Users set a gripper's closing speed with this needle, by screwdriver. It throttles air at up to 0.6 MPa through a 1.2 mm hole whose edge is 6.6 mm below the gripper's side face, the datum.

The holder has an M2.5 x 0.35 thread from 1.6 mm outside the face to 1.4 mm inside, then a 2.6 mm bore to 5 mm. Air arrives across the end of that bore. A 1.5 x 0.6 mm O-ring seals the needle in it. The needle must shut fully, normally stands 1.25 turns open, and must be caught by the end of the bore after 0.9 mm more. A 1.4 mm lock nut goes on outside the holder. The needle may stand at most 7 mm off the face. Make 2,000 a year.

A fine, repeatable setting comes from the cone: 15° a side, tapering from 1.6 to 0.8 mm. One turn lifts it 0.35 mm and opens about π x 1.2 x 0.35 x sin 15° = 0.34 mm², so the 1.2 mm hole is spread over several turns. From shut to the outer stop is 3.8 turns.

It is brass, turned and nickel plated, with the slot and thread made first and the thread then held to turn the cone true to it. The thread reaches 4 mm outside the face, enough for the lock nut even when shut. The 2.55 mm collar starts at 2.3 mm, so it meets the bore's end after 0.9 mm. Its groove leaves 0.5 mm for the 0.6 mm cord. At its outermost the slotted end stands 6.1 mm off the face.

CAD program (build123d, mm):

```python
"""Needle."""

from math import radians, tan
from build123d import *

M2_5_FINE = (2.5, 0.35, 2.15)
RECESS_D = 17
SEAT_D = 1.2
VALVE_DEPTH = 6.6
HOUSING_BORE = 2.6
NEEDLE_END, NEEDLE_END_D, NEEDLE_SLOT, NEEDLE_SLOT_DEPTH = -5.2, 2, 0.5, 0.9
NEEDLE_THREAD, NEEDLE_COLLAR, NEEDLE_GROOVE = (-4, 1.2), (2.3, 4.3), (2.9, 3.7)
NEEDLE_COLLAR_D, NEEDLE_D, NEEDLE_TIP_D, NEEDLE_CONE = HOUSING_BORE - 0.05, 1.6, 0.8, 15
NEEDLE_SET = 1.25  # turns off its seat
NEEDLE_SEAT = VALVE_DEPTH - NEEDLE_SET * M2_5_FINE[1]
NEEDLE_TAPER = tuple(NEEDLE_SEAT + (SEAT_D - d) / 2 / tan(radians(NEEDLE_CONE)) for d in (NEEDLE_D, NEEDLE_TIP_D))
LEAD = 0.15  # chamfer on the small turned pieces


def half_section(*corners):
    """The outline of a turned piece, as (diameter, z)."""
    with BuildSketch(Plane.XZ) as section:
        Polygon(*[(d / 2, z) for d, z in corners], align=None)
    return section.sketch


def groove(d, z, width):
    """The section of an outside groove down to d."""
    return half_section((d, z), (2 * RECESS_D, z), (2 * RECESS_D, z + width), (d, z + width))


def needle_outline():
    """From the slotted end to the tip."""
    start, end = NEEDLE_THREAD
    step = (M2_5_FINE[0] - NEEDLE_END_D) / 2
    return [(NEEDLE_END_D - 2 * LEAD, NEEDLE_END), (NEEDLE_END_D, NEEDLE_END + LEAD), (NEEDLE_END_D, start), (M2_5_FINE[0], start + step), (M2_5_FINE[0], end), (NEEDLE_END_D, end),
            (NEEDLE_END_D, NEEDLE_COLLAR[0]), (NEEDLE_COLLAR_D, NEEDLE_COLLAR[0]), (NEEDLE_COLLAR_D, NEEDLE_COLLAR[1]), (NEEDLE_D, NEEDLE_COLLAR[1]),
            (NEEDLE_D, NEEDLE_TAPER[0]), (NEEDLE_TIP_D, NEEDLE_TAPER[1])]


with BuildPart() as needle:
    revolve(half_section((0, NEEDLE_END), *needle_outline(), (0, NEEDLE_TAPER[1])), Axis.Z)
    revolve(groove(NEEDLE_D, NEEDLE_GROOVE[0], NEEDLE_GROOVE[1] - NEEDLE_GROOVE[0]), Axis.Z, mode=Mode.SUBTRACT)
    # Screwdriver slot
    with BuildSketch(Plane.XY.offset(NEEDLE_END)):
        Rectangle(2 * NEEDLE_END_D, NEEDLE_SLOT)
    extrude(amount=NEEDLE_SLOT_DEPTH, mode=Mode.SUBTRACT)

result = needle.part
```
